Battery packs in an electric aircraft plug in from above. Each pack's socket needs a holder on the plywood battery tray; two per aircraft, six a year.

- Socket: a block 38 x 19 and 30 long, mouth up. Its front half must stay free.
- Two leads, 8 mm thick, leave its underside 20 mm apart. They turn toward the aircraft's middle with a bend radius of at least 25 mm, and run level with their centres 7 mm or more above the tray.
- The tray has two holes for M3 screws, 52 mm apart, in line with the socket's long side and centred under it.
- A hand pushes and pulls the plug with up to 100 N.
- The socket is live, so the holder must insulate.
- Leads are soldered before the socket is fitted.

An insulating bracket with a close-fitting pocket, six a year, is a natural job for sintered nylon: no tool, and no limit on undercuts.

The pocket grips the rear 15 mm of the socket with 0.15 mm all round for glue. Its wall is 1.5. A ledge under the socket takes the push of the plug and leaves a 34 x 15 opening for the leads.

The leads set the height. The socket's underside stands 52 above the tray, so the leads have 45 down to the lowest level run: 25 for the bend and 20 straight behind the solder joints.

The column is a back wall 36 wide with a web down its middle, both 1.5 thick. It is open on the inboard side, where the leads turn out, one on each side of the web. A 100 N push gives about 100 / 85 mm² = 1.2 MPa in it, and some 4 MPa at the web's free edge, since the column's centre lies 6 mm behind the socket's.

The foot is 62 long and 4 thick, with the screw holes outside the column, so a key reaches them from above.

The pull sets the foot's thickness. Each screw holds 50 N, 12.3 mm from the line between the back wall's end and the web's free edge, along which the foot bends; the 12 mm hole leaves 15 of that line's 27 mm. A foot 2 thick would bear 50 x 12.3 / (15 x 2² / 6) = 62 MPa, and sintered nylon breaks at about 48. At 4 thick it bears 50 x 12.3 / (15 x 4² / 6) = 15 MPa. The leads clear it by 2 mm, as they are 6 mm above the tray where they cross its edge.

The model, in build123d:

```python
"""Socket stand. Its socket's mouth is at the origin and its foot toward +X; it is open toward +Z, where the leads turn."""

from build123d import *

def block(x0, x1, y0, y1, z0, z1):
    return Solid.make_box(x1 - x0, y1 - y0, z1 - z0, Plane((x0, y0, z0)))


def window(plane, width, height, radius, depth):
    """A pocket with round corners, from the plane along its normal."""
    with BuildPart() as pocket:
        with BuildSketch(plane):
            RectangleRounded(width, height, radius)
        extrude(amount=depth)
    return pocket.part


BOND = 0.15  # glue line
QS10 = (30, 38, 19)
QS10_PITCH = 20
SEAT_WALL = 1.5
STAND_H, STAND_FOOT, STAND_SCREW = 52, 4, 26  # the pack sockets stand high enough for their leads to bend, and the foot bears the plug's pull


def socket_seat(start):
    """A sleeve for a QS10 socket whose mouth is at the origin, and the room in it; a ledge stops the socket, and its leads pass."""
    length, width, height = QS10
    sleeve = window(Plane.YZ.offset(start), width + 2 * (BOND + SEAT_WALL), height + 2 * (BOND + SEAT_WALL), 3, length + SEAT_WALL - start)
    return sleeve, [window(Plane.YZ, width + 2 * BOND, height + 2 * BOND, 1.5, length), window(Plane.YZ, width - 4, height - 4, 1.5, length + 2 * SEAT_WALL)]


length, width, height = QS10
(sleeve, room), foot, back = socket_seat(length / 2), length + STAND_H, -height / 2 - BOND - SEAT_WALL
with BuildPart() as stand:
    add(sleeve)
    add(room, mode=Mode.SUBTRACT)
    add(block(length + 1, foot, 1 - width / 2, width / 2 - 1, back, back + SEAT_WALL))
    add(block(length + 1, foot, -SEAT_WALL / 2, SEAT_WALL / 2, back, -back))
    with BuildSketch(Plane.YZ.offset(foot)):
        RectangleRounded(2 * STAND_SCREW + 10, -2 * back, 6)
        with Locations((STAND_SCREW, 0), (-STAND_SCREW, 0)):
            Circle(1.7, mode=Mode.SUBTRACT)
        with Locations((QS10_PITCH / 2, 0), (-QS10_PITCH / 2, 0)):
            Circle(6, mode=Mode.SUBTRACT)
    extrude(amount=-STAND_FOOT)

result = stand.part
```
